Glossy and black, this piece is the pupil of a toy's right eye. Datum is the eye's seat: z outward, x away from the nose, y up.

It lies on a yellow cup whose floor is at z = 2. A spigot 17.8 mm across and 0.8 mm high stands in the floor's middle. The cup's rim leaves a round space of 27.2 mm centred at x = -1.5, y = 1, cut off by the eye's own 28.5 mm edge. At (-5, 10) the cup has a 2.6 mm hole with a counterbore behind, 4.6 mm wide and 1 mm deep.

A lid covers the lower half. It rests on a dome of 42 mm radius that peaks at z = 5.8, and sends three 2.4 mm pegs through at (-5.5, -4), (5.5, -4) and (0, -7). A child may pull at the eye with 90 N. Quantity: 20,000 a year.

Black ABS from a polished cavity comes out glossy with no paint to wear off. The outline is a 27 mm circle, trimmed where it would pass the eye's edge, which leaves 0.1 mm to the cup's rim.

A solid dome would be nearly 4 mm thick in the middle and would sink there, spoiling the gloss. I hollow the back over 18 mm to leave an even 1.8 mm wall there, and the cup's spigot enters that hollow and centres the lens. A 2 mm wall would leave no play above it: at the spigot's edge the hollow would be only 0.79 mm deep, so the lens might ride on the 0.8 mm spigot and not lie on the floor. With 1.8 mm (`LENS_T`) the hollow is 1 mm deep there, which gives 0.2 mm of play.

Three 2.6 mm holes pass the lid's pegs, so the lid clamps the lower half. The top has only its own peg, 2.4 mm thick, at (-5, 10). It is moulded about 3.4 mm longer than needed, and that plastic is melted into a 4.4 mm head in the counterbore. Alone, the peg's 4.5 mm² would see 20 MPa at 90 N.

A plain root would spoil the gloss: the peg stands behind only 2.3 mm of bare face, where the usual 60% would allow a peg of 1.4 mm, so a sink mark would show. Thinning it would cost too much strength. Instead the lens's back has a groove round the peg's root, 0.5 mm wide and 0.7 mm deep. The largest ball that fits into a plain root is (1.2² + 2.3²) / 2.3 = 2.9 mm across; over the groove the wall is 1.6 mm, and the ball shrinks to (1.2² + 1.6²) / 1.6 = 2.5 mm, the same as behind a 1.4 mm peg. At its thinnest, toward the eye's edge, the wall over the groove is 0.85 mm, measured square to the face, and 0.5 mm stays between groove and hollow.

The part in CadQuery (millimetres):

```python
"""Right eye lens. A polished shell, hollowed to an even wall in its middle. The lid clamps its lower half to the cup, and a peg at its rim holds the top."""

import math
import cadquery as cq

RIGHT = 1
EYE_D = 28.5
CUP_T, EYE_LAND = 2, 0.5
DOME_R, DOME_D, DOME_BLEND = 42, 30, 4  # a flat dome that turns steeply down toward DOME_D
PUPIL_D, PUPIL_AT, GLANCE = 27, (-2, 1), 0.5  # off centre toward the nose, so that the cup's rim shows as a crescent; both glance to the right
LENS_T = 1.8  # leaves 0.2 of play over the cup's spigot
SPIGOT_D = 18
LID_PEGS, LENS_PEG = [(-5.5, -4), (5.5, -4), (0, -7)], (-5, 10)  # the lid's pass through lens and cup, the lens's through the cup
PEG_D, PEG_DRAFT, EYE_PLAY, STAKE_D, STAKE_H = 2.4, 0.6, 0.2, 4.4, 1  # each peg is heat-staked into a counterbore in the cup's back
GROOVE_W, GROOVE_H = 0.5, 0.7  # round the root of the lens's peg, against a sink mark on the face
DOME_Z = CUP_T + EYE_LAND - sum(math.sqrt(r**2 - x**2) for r, x in ((DOME_R - DOME_BLEND, DOME_D / 2 - DOME_BLEND), (DOME_BLEND, (EYE_D - DOME_D) / 2 + DOME_BLEND)))


def dome(grow=0.0):
    """What lies under an eye's surface."""
    blend_x = DOME_D / 2 - DOME_BLEND
    blend_h = math.sqrt((DOME_R - DOME_BLEND) ** 2 - blend_x**2)
    reach = (DOME_R + grow) / (DOME_R - DOME_BLEND)
    return (
        cq.Workplane("XZ")
        .moveTo(0, -CUP_T)
        .lineTo(DOME_D / 2 + grow, -CUP_T)
        .lineTo(DOME_D / 2 + grow, DOME_Z + blend_h)
        .tangentArcPoint((blend_x * reach, DOME_Z + blend_h * reach), relative=False)
        .tangentArcPoint((0, DOME_Z + DOME_R + grow), relative=False)
        .close()
        .revolve(360, (0, 0), (0, 1))
    )


def pupil_at(side):
    return side * PUPIL_AT[0] + GLANCE, PUPIL_AT[1]


def lens_peg(side):
    return side * LENS_PEG[0], LENS_PEG[1]


def peg_holes(places):
    return cq.Workplane("XY").pushPoints(places).circle((PEG_D + EYE_PLAY) / 2).extrude(EYE_D)


def peg(at, top, staked):
    """As staked, or as moulded, with the head's plastic still in its length."""
    stud = cq.Workplane("XY", origin=(*at, STAKE_H)).circle(PEG_D / 2).extrude(top - STAKE_H, taper=-PEG_DRAFT)
    end = cq.Workplane("YX", origin=(*at, STAKE_H))  # faces down
    if staked:
        end = end.circle(STAKE_D / 2).extrude(STAKE_H)
    else:
        end = end.circle(PEG_D / 2).extrude(STAKE_H * (STAKE_D / PEG_D) ** 2, taper=PEG_DRAFT)
    return stud.union(end)


def on_dome(at):
    return DOME_Z + math.sqrt(DOME_R**2 - at[0] ** 2 - at[1] ** 2)


def lens_hollow():
    return cq.Workplane("XY").circle(SPIGOT_D / 2).extrude(EYE_D).intersect(dome(-LENS_T))


side = RIGHT
staked = True

pupil = cq.Workplane("XY", origin=(*pupil_at(side), CUP_T)).circle(PUPIL_D / 2).extrude(EYE_D)
groove = cq.Workplane("XY", origin=(*lens_peg(side), CUP_T)).circle(PEG_D / 2 + GROOVE_W).extrude(GROOVE_H)

lens = (
    cq.Workplane("XY", origin=(0, 0, CUP_T))
    .circle(EYE_D / 2)
    .extrude(EYE_D)
    .intersect(pupil)
    .intersect(dome())
    .cut(lens_hollow())
    .cut(peg_holes(LID_PEGS))
    .cut(groove)  # the peg fills its middle, and the groove is left
    .union(peg(lens_peg(side), on_dome(LENS_PEG) - LENS_T / 2, staked))
)

result = lens
```
